The shaft turns a hoist's rope drum and carries that end of it. Datum: the gearbox's mounting face, positive inward.

- Drum hub: spline DIN 5480 W50 x 2.5 x 30 x 18, engaged from -62 to -29 mm
- Lip seal for a 55 mm shaft, from -4.5 to 3.5 mm
- Two taper roller bearings, bore 55, width 22.75, outer faces at 8 and 146 mm
- Wheel with a 60 mm bore, at 36 to 82 mm, with an 18 x 11 x 40 key; a spacer stands behind it
- 750 N m, and 8 kN across the shaft at mid-spline, at 35 rpm in both directions
- Seal and hub must go on over the end without damage
- Outdoors at the spline, oil inside
- 2,000 a year

Torque and drum pull meet in the neck behind the spline, where the cutter runs out. It is 44 mm across: 16 x 750,000 / (π x 44³) = 45 MPa in shear, and 8,000 N x 21.5 mm of bending adds 21 MPa. 42CrMo4 carries this with a wide margin. Nitriding hardens the spline and the seal track with little distortion.

Apart from the neck, diameters rise from the spline's 49.5 mm to a collar behind the front bearing. The seal track is 54.9 mm, just under the bearing seat, so the front bearing passes over it without scoring. A 25° cone from 51.3 mm opens the lip.

A 68 mm collar between 30.75 and 36 mm locates the front bearing on one side and the wheel on the other. The wheel seat is 60.04 mm. Its press fit carries the torque, as the key alone would see 25,000 N on 22 x 4 mm, or 284 MPa.

CAD program (CadQuery, mm):

```python
"""Output shaft."""

import math
import cadquery as cq

PRESS = 0.04
BREAK, RELIEF_WIDTH, RELIEF_DEPTH = 0.5, 2, 0.3  # chamfer of turned edges; undercut at ground shoulders
LOW_STEP = 2.5
WHEEL_3_START, WHEEL_3_END = 36, 82
SPLINE_MODULE, SPLINE_COUNT, SPLINE_START, SPLINE_END = 2.5, 18, -62, -29  # DIN 5480 W50 x 2.5 x 30 x 18
SPLINE_BACKLASH = 0.02  # taken off each tooth, in modules
SPLINE_ANGLE, SPLINE_SHIFT, SPLINE_TIP, SPLINE_ROOT, SPLINE_NECK_END = 30, 0.45, 49.5, 44.25, -24
LARGE_BORE, LARGE_WIDTH = 55, 22.75  # 30211
KEY_SHAFT, KEY_WIDTH, KEY_HEIGHT, KEY_LENGTH, KEY_DEPTH, KEY_AT = 60, 18, 11, 40, 7, 59  # DIN 6885 A: depth in shaft, station
OUTPUT_SEAL = 55, 72, 8  # DIN 3760
OUTPUT_TRACK = OUTPUT_SEAL[0] - 0.1  # h11, so that the front bearing passes without scoring it
NOSES, NOSE_ANGLE = {OUTPUT_TRACK: 51.3}, 25  # the cone that leads the lip onto the track
LARGE_SEAT = 8
REAR_CUP = 146
SHAFT_END = REAR_CUP - 1
OUTPUT_SHAFT = SPLINE_START, [
    (SPLINE_TIP, SPLINE_END, False), (SPLINE_ROOT - 0.25, SPLINE_NECK_END, False), (OUTPUT_TRACK, LARGE_SEAT - 1, True), (LARGE_BORE + PRESS, LARGE_SEAT + LARGE_WIDTH, True),
    (68, WHEEL_3_START, False), (KEY_SHAFT + PRESS, WHEEL_3_END - BREAK, True), (LARGE_BORE + PRESS, SHAFT_END, True)]


def polar(radius, angle):
    return radius * math.cos(math.radians(angle)), radius * math.sin(math.radians(angle))


def turned(*points):
    """The solid of revolution of an outline of (radius, z)."""
    return cq.Workplane("XZ").polyline(points).close().revolve(360, (0, 0, 0), (0, 1, 0))


def ring(bore, outer, start, end):
    return turned((bore / 2, start), (outer / 2, start), (outer / 2, end), (bore / 2, end))


def spline_flank():
    """Points (radius, half the tooth's angle) of an involute flank, from the root to just past the tip."""
    pitch = SPLINE_MODULE * SPLINE_COUNT / 2
    across = math.radians(SPLINE_ANGLE)
    tip, root = SPLINE_TIP / 2 + 0.4, SPLINE_ROOT / 2
    half = (math.pi / 2 + 2 * SPLINE_SHIFT * math.tan(across) - SPLINE_BACKLASH) / SPLINE_COUNT + math.tan(across) - across
    radii = [root + (tip - root) * k / 5 for k in range(6)]
    rolls = [math.acos(pitch * math.cos(across) / r) for r in radii]
    return [(r, math.degrees(half - math.tan(roll) + roll)) for r, roll in zip(radii, rolls)]


def tooth_gap(flank):
    """The space between two teeth, centred on +x."""
    half = 180 / SPLINE_COUNT
    lower = [polar(r, a - half) for r, a in flank]
    upper = [polar(r, half - a) for r, a in reversed(flank)]
    return (
        cq.Workplane("XY", origin=(0, 0, SPLINE_START))
        .moveTo(*lower[0])
        .spline(lower[1:], includeCurrent=True)
        .threePointArc((flank[-1][0], 0), upper[0])
        .spline(upper[1:], includeCurrent=True)
        .threePointArc((flank[0][0], 0), lower[0])
        .close()
        .extrude(SPLINE_END - SPLINE_START)
    )


def shaft_outline(start, steps):
    """(radius, station) along a stepped shaft, its outer corners broken."""
    radii, points = [0] + [d / 2 for d, _, _ in steps] + [0], []
    for before, after, (d, end, _) in zip(radii, radii[2:], steps):
        foot, radius = NOSES.get(d, d - 2 * BREAK) / 2, d / 2
        long = (radius - foot) / math.tan(math.radians(NOSE_ANGLE if d in NOSES else 45))
        points += [(foot, start), (radius, start + long)] if before < foot else [(radius, start)]
        points += [(radius, end - long), (foot, end)] if after < foot else [(radius, end)]
        start = end
    return points


def shaft_grooves(steps):
    """(diameter, from, to) of the undercuts at ground shoulders."""
    grooves = []
    for (before, at, ground_before), (after, _, ground_after) in zip(steps, steps[1:]):
        if ground_before and before + LOW_STEP < after:
            grooves.append((round(before) - 2 * RELIEF_DEPTH, at - RELIEF_WIDTH, at))
        if ground_after and after + LOW_STEP < before:
            grooves.append((round(after) - 2 * RELIEF_DEPTH, at, at + RELIEF_WIDTH))
    return grooves


outline = shaft_outline(*OUTPUT_SHAFT)
part = turned((0, outline[0][1]), *outline, (0, outline[-1][1]))

for diameter, start, end in shaft_grooves(OUTPUT_SHAFT[1]):
    part = part.cut(ring(diameter, diameter + 6, start, end))

keyway = (
    cq.Workplane(cq.Plane(origin=(KEY_SHAFT / 2 - KEY_DEPTH, 0, KEY_AT), xDir=(0, 0, 1), normal=(1, 0, 0)))
    .slot2D(KEY_LENGTH, KEY_WIDTH)
    .extrude(KEY_HEIGHT)
)
part = part.cut(keyway)

gap = tooth_gap(spline_flank())
for k in range(SPLINE_COUNT):
    part = part.cut(gap.rotate((0, 0, 0), (0, 0, 1), k * 360 / SPLINE_COUNT))

result = part
```
